Two of these in each plate reader, 1,600 a year, hold the lenses above the wells and move 1 mm up and 10 mm down to focus, next to a plate at up to 70 °C. Measured up from the lower end in its starting position, a foam wiper of 14 mm bore surrounds the part from 35 to 39 mm, a 17 mm hole in a deck from 39 to 45, and an arm with a 16.03 mm bore and an M3 set screw grips it from 58 to 66; at one of the two places a second wiper, from 67 to 71, must stay closed round it over the whole stroke, and a filter block leaves 93.8 mm of height. The lower end takes a bonded plano-convex lens, 12.7 mm across, 3.5 thick and of radius 11.5, curved side up, and at the other place the upper end takes an M12 × 1 fibre collimator with a 6 mm nose.

A round part with a seat at each end is a lathe job, so I turn it from 18 mm aluminium bar, drilled through at 11 mm. Drawn tube of 16 mm would save the drilling, but its outside can be 0.1 mm over size and then would not enter the arm's 16.03 mm bore. The outside is turned to 16 mm, +0/−0.02 mm after anodising, which leaves 0.03 to 0.05 mm of clearance in the arm. Black anodising cuts reflections in the bore.

The second wiper and the filter block set the length. Lowered by 10 mm, the barrel must still pass the wiper's top, 81 mm from its lower end. Raised by 1 mm, it must stay under 93.8. At 89 mm it has 8 mm to spare below and 3.8 above.

The lens seat is 12.8 mm wide and 3 deep, which gives the glass 0.1 mm of play for adhesive. The curved side dips 1.4 mm into the 11 mm bore, so the flat side lies 0.9 mm inside the rim, safe from knocks. The thread at the other end is 9 mm deep and takes the whole nose. Chamfers of 0.4 mm ease the barrel through the foam.

CAD program (OpenSCAD, mm):

```openscad
// Objective.

$fn = 96;

BARREL_D = 16;
BARREL_L = 89;
BARREL_CHAMFER = 0.4;
LENS_D = 12.7;
LENS_PLAY = 0.1;
LENS_SEAT = 3;
FERRULE = 12;  // thread for the fibre collimator: M12 x 1
FERRULE_IN = 9;
eps = 0.01;

module disc(d, z0, z1) {
    translate([0, 0, z0])
        cylinder(d = d, h = z1 - z0);
}

module barrel() {
    difference() {
        // chamfered at both ends
        hull() {
            disc(BARREL_D - 2 * BARREL_CHAMFER, 0, BARREL_L);
            disc(BARREL_D, BARREL_CHAMFER, BARREL_L - BARREL_CHAMFER);
        }
        disc(FERRULE - 1, -eps, BARREL_L + eps);
        disc(LENS_D + LENS_PLAY, -eps, LENS_SEAT);
        disc(FERRULE, BARREL_L - FERRULE_IN, BARREL_L + eps);
    }
}

barrel();
```
